Pupils tilt a robot car's camera by hand, and this part is the moving half of the hinge. Measure from the pivot axis, midway between two fixed posts whose inner faces are at y = ±12.8 mm. The left post has a blind bore, 3.2 mm wide and 2 mm deep. Through the right post comes a shoulder screw, 3 mm in diameter with 3 mm of M2 thread, and a friction washer 2 mm thick lies between that post and this part. The posts are rigid, so the part must go in between them. A camera board 1.2 mm thick stands on it, with its lower edge 4 mm above the axis and an 11 mm wide tongue reaching 1.6 mm below the axis. Ledges 3.65 mm below the axis at both posts must stop the swing at about 90° each way from upright. A spring draws the part against the washer with 9 N. 2,000 are needed a year, for indoor use.

The part must drop between rigid posts and still be held at both ends. It has a 3 mm trunnion, 1.9 mm long, on the left only. Body and trunnion together measure 25.3 mm, just under the 25.6 mm gap. Once in, the part slides left into the blind bore, and the washer fills the 2 mm that opens on the right.

Below the axis the body is round, with a radius of 3.6 mm, which leaves 0.05 mm above the ledges while it is centred. The trunnion has 0.1 mm of play all round in its bore, so the left end can settle on its ledge and rub there, but being round it still turns. Above the axis its flanks are flat. Just past 90° a flank meets the ledges and stops the swing.

The tongue is glued in a pocket 5.9 mm deep, with 0.15 mm of room across its thickness and a chamfered mouth.

ABS is moulded with a slide for each end. An M2 thread cut in it would wear with adjustment, so the right end has a 3 mm bore for a metal insert. The thick end beside the trunnion is cored from below to avoid sink marks.

CAD program (CadQuery, mm):

```python
"""Camera holder."""

import math

import cadquery as cq

RUN = 0.1
LEAD_IN = 0.3
DRAFT = 1
MOUNT_W = 32
POST_T = 3.2
PIVOT_D = 3
TRUNNION_L = 1.9
INSERT_D = 3
INSERT_L = 3
FRICTION_T = 2
POST_FACE = MOUNT_W / 2 - POST_T
HOLDER_Y, HOLDER_R, HOLDER_TOP = (2 * RUN - POST_FACE, POST_FACE - FRICTION_T), 3.6, 4
CAMERA_T = 1.2
TONGUE_W = 11
TONGUE_END = -1.6

left, right = HOLDER_Y
holder = (
    cq.Workplane("XZ", origin=(0, right, 0))
    .circle(HOLDER_R)
    .extrude(right - left)
    .union(
        cq.Workplane("XZ", origin=(0, right, 0))
        .polyline([(-HOLDER_R, 0), (HOLDER_R, 0), (HOLDER_R - 0.05, HOLDER_TOP), (0.05 - HOLDER_R, HOLDER_TOP)])
        .close()
        .extrude(right - left)
    )
    .edges("|Y and >Z")
    .fillet(0.8)
)
trunnion = (
    cq.Workplane("XZ", origin=(0, left, 0))
    .circle(PIVOT_D / 2)
    .extrude(TRUNNION_L)
    .faces("<Y")
    .chamfer(LEAD_IN)
)
holder = holder.union(trunnion)

# for the M2 heat-set insert
bore = cq.Workplane("XZ", origin=(0, right, 0)).circle(INSERT_D / 2).extrude(INSERT_L + 0.7)
holder = holder.cut(bore)

# Pocket in which the camera board's tongue is glued, with its lead-in
pocket_h = HOLDER_TOP - TONGUE_END + 0.3
widening = 2 * pocket_h * math.tan(math.radians(0.55))
pocket = (
    cq.Workplane("XY", origin=(0, 0, TONGUE_END - 0.3))
    .rect(CAMERA_T + 0.15, TONGUE_W + 0.3)
    .workplane(offset=pocket_h)
    .rect(CAMERA_T + 0.15 + widening, TONGUE_W + 0.3 + widening)
    .loft(ruled=True)
)
lead_in = (
    cq.Workplane("XY", origin=(0, 0, HOLDER_TOP - 0.8))
    .rect(2.6 - 1.6, TONGUE_W + 1.8 - 1.6)
    .workplane(offset=0.8)
    .rect(2.6, TONGUE_W + 1.8)
    .loft(ruled=True)
)
holder = holder.cut(pocket).cut(lead_in)

# The end beside the trunnion is cored from below
core_y0, core_y1 = left + 2, -1.7 - TONGUE_W / 2
core = (
    cq.Workplane("XY", origin=(0, (core_y0 + core_y1) / 2, -HOLDER_R))
    .rect(3.2, core_y1 - core_y0)
    .extrude(HOLDER_R + HOLDER_TOP - 2, taper=DRAFT)
)
holder = holder.cut(core)

result = holder
```
